Eight of these hold the end caps of an air cylinder to its barrel, and the same eight are the points by which the customer mounts it.

Measured from the seat in the cap:

- Outward, the seat is 16.2 mm wide and 9.7 mm deep. Nothing may stand above the mounting face.
- Inward, a 12.3 mm hole runs through 4.8 mm of cap, followed by an M12 x 1 thread in the barrel. A like screw comes from the other end, so nothing may reach more than 20.5 mm from the seat.
- The customer either screws in an M8 bolt from outside, on at least 12 mm of thread, or passes an M6 bolt right through.
- Tightened from outside with a common key to about 5 kN. Stop blows add up to 1.6 kN per screw.
- Indoor air, -20 to 80 °C.

Yearly need: 40,000.

At 40,000 a year the screw is cold headed from 23MnB4 with its socket formed in the same step. The thread is rolled, the middle drilled and tapped, and the piece tempered to class 8.8 and zinc plated.

The head is 15.5 mm across and 9.4 mm high, so it sits 0.3 mm below the mounting face. The shank is 20 mm long.

The M8 bolt has to enter through the socket, so the socket fits a 10 mm key, which leaves room round the bolt. Twelve points let the key engage every 30°. The floor slopes down into the M8 thread and leads the bolt in. About 15 mm of full thread follows, then a 6.8 mm bore that passes an M6 bolt.

The weakest section is the ring between the M12 x 1 root and the M8 thread, about 41 mm². Preload and blow give 6,600 / 41 = 161 MPa of 640 MPa yield, before the M8 bolt's pull.

The part in CadQuery (millimetres):

```python
"""Collar screw. The head stands on z = 0, the shank points to -Z."""

import math
import cadquery as cq

EDGE = 0.3  # broken edges
TAP_LEAD = 2  # pitches of unfinished thread at the tip of a bottoming tap (form E)
HEAD_D, HEAD_H, HEAD_R = 15.5, 9.4, 0.8
SOCKET_AF, SOCKET_DEPTH = 10.2, 6  # twelve points, for a 10 mm key
SOCKET_D = SOCKET_AF / math.cos(math.radians(30))
SOCKET_LEAD, SOCKET_CONE = 0.5, 0.9  # its floor slopes down into the mounting thread
SCREW_D = 12
SCREW_L = 20
NECK_D, NECK_L = 11.5, 3
SCREW_TIP = 0.7
MOUNT_D, MOUNT_PITCH, MOUNT_DEPTH = 8, 1.25, 22  # M8 mounting thread
MOUNT_TAPPED = MOUNT_DEPTH + TAP_LEAD * MOUNT_PITCH
MOUNT_CORE = 6.8  # an M6 bolt passes right through


def half_section(points):
    """The section of a round piece about Z, from (diameter, z) corners."""
    return cq.Workplane("XZ").polyline([(d / 2, z) for d, z in points]).close()


def socket_points():
    """Corners of the twelve-point socket: two hexagons, 30 degrees apart."""
    radii = (SOCKET_D / 2, SOCKET_AF / 2 / math.cos(math.radians(15)))
    return [(radii[k % 2] * math.cos(math.radians(15 * k)), radii[k % 2] * math.sin(math.radians(15 * k))) for k in range(24)]


floor, cone = HEAD_H - SOCKET_DEPTH, MOUNT_D + 2 * SOCKET_CONE
screw = (
    half_section([(0, -SCREW_L), (SCREW_D - 2 * SCREW_TIP, -SCREW_L), (SCREW_D, SCREW_TIP - SCREW_L), (SCREW_D, -NECK_L),
                  (NECK_D, -NECK_L), (NECK_D, 0), (HEAD_D, 0), (HEAD_D, HEAD_H), (0, HEAD_H)])
    .revolve(360, (0, 0, 0), (0, 1, 0))
    .faces(">Z").edges().fillet(HEAD_R)
    .faces("-Z").faces(">Z").edges().fillet(EDGE)  # both rims of the head's underside
)
socket = cq.Workplane("XY", origin=(0, 0, floor)).polyline(socket_points()).close().extrude(SOCKET_DEPTH)
bore = (
    half_section([(0, -SCREW_L), (MOUNT_CORE, -SCREW_L), (MOUNT_CORE, HEAD_H - MOUNT_TAPPED), (MOUNT_D, HEAD_H - MOUNT_DEPTH),
                  (MOUNT_D, floor - SOCKET_CONE), (cone, floor), (cone, HEAD_H - SOCKET_LEAD), (SOCKET_AF, HEAD_H - SOCKET_LEAD),
                  (SOCKET_D + EDGE, HEAD_H), (0, HEAD_H)])
    .revolve(360, (0, 0, 0), (0, 1, 0))
)

result = screw.cut(socket).cut(bore)
```
